Inside a toy robot's head, four AAA cells (up to 10.5 × 44.5 mm) lie crosswise and are changed from the left. From the head's centre, a door and a fixed ear close the sides; their inner faces are at ±37.5 mm, with square rims of 25.3 mm centred 3.3 mm to the rear; the door's rim has no rear side, so that the door can slide home. The shell's end walls begin at ±34.8 mm; the holder passes through openings in them, at least 25.1 mm high, from 9.3 mm forward to 15.9 mm rearward, where only narrower notches run on. Springs 4.5 mm long, on contacts 0.3 mm thick, press each cell with about 4 N. The door's M2 screw runs 13.4 mm forward at mid-height and needs a steel nut; the ear's tapping screw is its mirror image. Their heads bear 35.2 mm out, on bosses of door and ear that end at 33.9 mm; the M2 screw is 5 mm long, the tapping screw 8 mm. A grille rests 28.9 mm up and a speaker's back lies 26.7 mm up. The mask's two tabs, 12 mm high, 19 mm forward and about 31 mm to each side, need backing against a push on the face. The supply leads leave on the right. One per robot, 50,000 a year.

A square tube from ear to ear, 25 mm outside and 74.4 mm long, fits both rims and carries the load between them. A push on the face goes another way: the door's rim is open to the rear, and the ear is screwed to the tube alone, so at both ends the tube bears on the rear edge of the shell's opening, about 0.25 mm behind it. A floor 11.9 mm right of the centre leaves just the length for contact, cell and spring. Beyond it lies a room for the leads. Two slides core the tube from its ends, so its wall falls from 1.75 mm at the floor to about 1.2 mm at the cells' mouth.

ABS moulds all this in one piece and lets pegs be heat-staked over the contacts. The nut drops into a slot, and a staked lug shuts it in. The ear is seldom opened, so its screw cuts into a plain boss.

Short ribs just inside the shell's end walls stop the holder from sliding sideways. Taller ones carry the grille and the speaker, and two 1.4 mm fins reach forward to the mask's tabs. A clip at the back holds the speaker's leads. Plus and minus signs are cut through the wall beside each bay.

CAD program (CadQuery, mm):

```python
"""Cell holder."""

import math
import cadquery as cq

DRAFT = 0.6
WALL = 1.5
LEAD_IN = 0.3
WIDE_LEAD_IN = 0.5
PILOT = 1.75
CLEAR = 2.4
BOSS_D = 4.4
EAR_X = 36.3
MASK_SEAT_Y = -21
MASK_TAB_W = 12
MASK_TAB_T = 2
BACKING_X, BACKING_T = 28.5, 1.4  # two fins on the cell holder take a push on the face
EAR_INSIDE_X = 37.5
SQUARE_Y = 3.3
EAR_SCREW_Y = -13.4
EAR_SEAT_X = 35.2
NUT_X, NUT_FLATS, NUT_H, NUT_BOSS = 30.6, 4, 1.6, 6.6  # ISO 4032 M2
NUT_LUG_W, NUT_LUG_H = 2.4, 0.95  # a lug beside the nut's slot is staked down into it, and shuts the nut in
RIM_LEAD_IN = 0.4
CELL_L = 44.3
CELL_PITCH = 10.6
BAY, HOLDER, HOLDER_END_X, HOLDER_RIB_X = 21.5, 25, 37.2, 17.1
MARK_X, MARK_L, MARK_W = 29.5, 4.4, 1.2  # a plus or a minus is cut through the holder's wall beside the mouth of each bay
CLIP_X, CLIP_L, CLIP_GAP = 12, 6, 1.4  # holds the speaker's leads
CONTACT_T = 0.3
CONTACT_PEG = 1.8
CRIMP_H = 0.7
STAKE_D, STAKE_H = 2.9, 0.5  # the head of a peg; a cell's shortest pip is 0.8
SPRING_STAKE, PLUS_STAKE = 4.2, 5.2  # from a cell's axis; the pip of the thinnest cell strays 3.4 from it
TAG_AT = -3.75
TAG_HOLE = 2.8
SPRING_D = 4
SPRING_WIRE = 0.4
SPRING_L = 4.5
CELL_SEAT = CONTACT_T + SPRING_L  # from the wall to a cell's minus end, on which the spring presses
FLOOR_X = EAR_INSIDE_X - CELL_SEAT - CELL_L - CONTACT_T
GRILLE_BASE = 28.9
SPEAKER_H = 4.5
SPEAKER_Z = 31.2


def boss(points, d, x0, x1):
    """Round bosses along X, at points in Y and Z."""
    return cq.Workplane("YZ", origin=(x0, 0, 0)).pushPoints(points).circle(d / 2).extrude(x1 - x0)


def tapered(d, run):
    """The diameter of a drafted pin or hole, so far along it."""
    return d - 2 * run * math.tan(math.radians(DRAFT))


def rib(width, height, at, z0, z1, draft=DRAFT):
    """A rib or pocket along Z: width by height at z0, and narrowing toward z1."""
    foot = cq.Plane((*at, z0), (1, 0, 0), (0, 0, math.copysign(1, z1 - z0)))
    return cq.Workplane(foot).rect(width, height).extrude(abs(z1 - z0), taper=draft)


FLOOR_T = 1.3
CELLS = [(SQUARE_Y + a * CELL_PITCH / 2, b * CELL_PITCH / 2) for a, b in ((-1, -1), (-1, 1), (1, 1), (1, -1))]  # in series, from the supply's plus to its minus; the first and third have their plus at the floor
CRIMP_D = SPRING_D - 2 * SPRING_WIRE + 0.05  # a collar drawn from the contact grips the spring's end coil
CRIMP_HOLE = CRIMP_D - CONTACT_T


def beside(k, rearward, up):
    return CELLS[k][0] + rearward, CELLS[k][1] + up


FLOOR_STAKES = [beside(1, SPRING_STAKE, 0), beside(0, 0, PLUS_STAKE), beside(3, 0, SPRING_STAKE)]
TAG_HOLES = [beside(k, 0, TAG_AT) for k in (0, 3)]
EAR_SCREW, EAR_BOSS_X = [(EAR_SCREW_Y, 0)], EAR_SEAT_X - FLOOR_T


def contact_pegs(springs, stakes, floor, staked):
    """Pegs that locate the contacts by their collars, and pegs whose ends are spread into heads over them."""
    top = floor + CONTACT_T
    collars = boss(springs, CRIMP_HOLE - 0.1, floor, top + CRIMP_H).faces(">X").edges().chamfer(LEAD_IN)
    pegs = boss(stakes, CONTACT_PEG, floor, top + STAKE_H * (1 if staked else (STAKE_D / CONTACT_PEG) ** 2))
    if staked:
        pegs = pegs.union(boss(stakes, STAKE_D, top, top + STAKE_H))
    return collars.union(pegs)


def chamber(way):
    """The room for the cells (1), or for their leads (-1)."""
    floor = FLOOR_X - WALL * (way < 0)
    square = cq.Sketch().rect(BAY, BAY).vertices().fillet(1.5)
    return (
        cq.Workplane(cq.Plane((floor, SQUARE_Y, 0), (0, 1, 0), (way, 0, 0)))
        .placeSketch(square)
        .extrude(HOLDER_END_X + 1 - way * floor, taper=-DRAFT)
    )


def nut_slot():
    """The door's nut is pushed down into it, corner first; the screw's tip has room behind the nut."""
    half, corner = NUT_FLATS / 2 - 0.02, NUT_FLATS / math.sqrt(3)
    rise = NUT_BOSS + CLEAR / 2
    return (
        cq.Workplane("YZ", origin=(NUT_X - 0.1, EAR_SCREW_Y, 0))
        .polyline([
            (0, -corner), (half, -corner / 2), (half, NUT_BOSS / 2 - WIDE_LEAD_IN), (half + LEAD_IN, NUT_BOSS / 2), (half + LEAD_IN, NUT_BOSS),
            (-half - LEAD_IN, NUT_BOSS), (-half - LEAD_IN, NUT_BOSS / 2), (-half, NUT_BOSS / 2 - WIDE_LEAD_IN), (-half, -corner / 2),
        ])
        .close()
        .extrude(NUT_H + 0.1)
        .union(rib(tapered(2, -rise), tapered(CLEAR, -rise), (NUT_X, EAR_SCREW_Y), NUT_BOSS, -CLEAR / 2))
    )


staked = True  # drawn with the pegs and the nut's lug already staked; False gives the part as it leaves the mould

wall_x, front, back = EAR_X - WALL - 0.25, SQUARE_Y - HOLDER / 2, SQUARE_Y + HOLDER / 2
fin_tip, nut_front = MASK_SEAT_Y + MASK_TAB_T + 0.05, EAR_SCREW_Y - NUT_BOSS / 2

outlines = []
for x, less in ((-HOLDER_END_X, RIM_LEAD_IN), (RIM_LEAD_IN - HOLDER_END_X, 0), (HOLDER_END_X - RIM_LEAD_IN, 0), (HOLDER_END_X, RIM_LEAD_IN)):
    half = HOLDER / 2 - less
    top = tapered(2 * half, half) / 2
    corners = [(half, 0), (top, half), (-top, half), (-half, 0), (-top, -half), (top, -half)]
    outlines.append(cq.Wire.makePolygon([cq.Vector(x, SQUARE_Y + y, z) for y, z in corners], close=True))
holder = cq.Workplane(obj=cq.Solid.makeLoft(outlines, True))

for way in (-1, 1):
    for end in (-1, 1):
        holder = holder.union(rib(1.4, HOLDER - 2, (end * (wall_x - 0.7), SQUARE_Y), way * (HOLDER / 2 - 0.5), way * (HOLDER / 2 + 2.5), 0))
        holder = holder.union(rib(BACKING_T, front + 1 - fin_tip, (end * BACKING_X, (front + 1 + fin_tip) / 2), 0, way * MASK_TAB_W / 2))
    holder = holder.union(rib(EAR_BOSS_X - BACKING_X, front + 1 - nut_front, ((EAR_BOSS_X + BACKING_X) / 2, (front + 1 + nut_front) / 2), 0, way * NUT_BOSS / 2))
holder = holder.union(rib(2, CLIP_GAP + 2, (CLIP_X, back + CLIP_GAP / 2), -2.5, 2.5, 0))
holder = holder.union(rib(CLIP_L, 1.2, (CLIP_X + 1 - CLIP_L / 2, back + CLIP_GAP + 0.6), -2.5, 2.5, 0))
for end in (-1, 1):
    holder = holder.union(rib(1.5, 22, (end * HOLDER_RIB_X, SQUARE_Y), HOLDER / 2 - 0.5, GRILLE_BASE - 0.05))
holder = holder.union(rib(1.5, 9, (0, 0), HOLDER / 2 - 0.5, SPEAKER_Z - SPEAKER_H - 0.05))

# The ear takes a tapping screw, the door a screw and nut
pilot_l = EAR_BOSS_X - 25.5
pilot = cq.Solid.makeCone(PILOT / 2, tapered(PILOT, pilot_l) / 2, pilot_l, cq.Vector(-EAR_BOSS_X, EAR_SCREW_Y, 0), cq.Vector(1, 0, 0))
lead_in = cq.Solid.makeCone(CLEAR / 2 + LEAD_IN, CLEAR / 2 - 0.1, LEAD_IN + 0.1, cq.Vector(EAR_BOSS_X, EAR_SCREW_Y, 0), cq.Vector(-1, 0, 0))
holder = (
    holder.union(boss(EAR_SCREW, BOSS_D + 0.2, -24, -EAR_BOSS_X))
    .union(rib(EAR_BOSS_X - 24, 4, (-(EAR_BOSS_X + 24) / 2, EAR_SCREW_Y + 2.6), -1, 1, 0))
    .cut(cq.Workplane(obj=pilot))
    .cut(boss(EAR_SCREW, CLEAR, EAR_BOSS_X, NUT_X + NUT_H))
    .cut(cq.Workplane(obj=lead_in))
    .cut(chamber(1))
    .cut(chamber(-1))
    .cut(nut_slot())
)

lug_x, lug_way = (NUT_X + NUT_H / 2 - 0.05, -1) if staked else ((NUT_X + NUT_H + EAR_BOSS_X) / 2, 1)
holder = (
    holder.union(rib(NUT_H + 0.1, NUT_LUG_W, (lug_x, EAR_SCREW_Y), NUT_BOSS / 2, NUT_BOSS / 2 + lug_way * NUT_LUG_H, 0))
    .union(contact_pegs(CELLS[1::2], FLOOR_STAKES, FLOOR_X, staked))
    .cut(boss(TAG_HOLES, TAG_HOLE, FLOOR_X - WALL, FLOOR_X))
    .cut(rib(12, 17, (FLOOR_X - WALL - 7, SQUARE_Y), -HOLDER / 2, -BAY / 2 + 0.2, 1))  # for the leads, and for the iron that solders them
)
for k, (y, z) in enumerate(CELLS):
    for width, height in ((MARK_W, MARK_L), (MARK_L, MARK_W))[:1 + k % 2]:
        holder = holder.cut(rib(width, height, (MARK_X, y), math.copysign(HOLDER / 2, z), math.copysign(BAY / 2, z), 0))

result = holder
```
